Eighteen thin oil-filled panels stand in a row between an upper and a lower pipe. The pipes carry their weight, but the panels' long side edges are free. They can hum at 100 Hz with the transformer and knock together in transport. This part ties the edges to each other.

- The panels are 45 mm apart, 765 mm from first to last centre. Each edge is upright, 790 mm high and 2 mm thick, of welded steel sheet.
- Ties go on both sides of the radiator, at two levels, 200 mm above and below the panels' mid-height.
- Hold every panel at its pitch.
- Don't obstruct the air that rises between the panels.
- The next radiator's panels are 160 mm away.
- Outdoors; panels reach about 94 °C.
- Four for each radiator and three radiators per transformer: 2400 a year.

The strap only has to keep 18 edges at their distance, so the loads are small. What matters is that it touches every panel and stays out of the air's way.

A flat bar laid across the edges does both. It lies outside the panels, so the gaps between them remain open from bottom to top, and it takes only 4 mm of the space to the next radiator.

It is 785 mm long: the 765 mm of the row and 10 mm beyond each outer panel, so the end welds don't sit on the bar's corners. Its 40 mm width gives each thin edge a length of bar to be tacked to, and keeps the panel from twisting about a single point.

Plain S235 flat bar welds to the steel sheets and is simply sawn. There are no slots for the edges, which would need cutting to the panels' pitch. The welding jig sets the pitch instead.

CAD program (FreeCAD, mm):

```python
"""Rear radiator strap."""

import FreeCAD as App
import Part
from FreeCAD import Vector

PANEL_PITCH = 45
REAR_PANELS = 18
STRAP_W = 40
STRAP_T = 4
STRAP_OVERHANG = 10


def plate(length, width, thickness):
    """A plate or flat bar on z = 0."""
    return Part.makeBox(length, width, thickness, Vector(-length / 2, -width / 2, 0))


panels = REAR_PANELS

result = plate((panels - 1) * PANEL_PITCH + 2 * STRAP_OVERHANG, STRAP_W, STRAP_T)
Part.show(result)
```
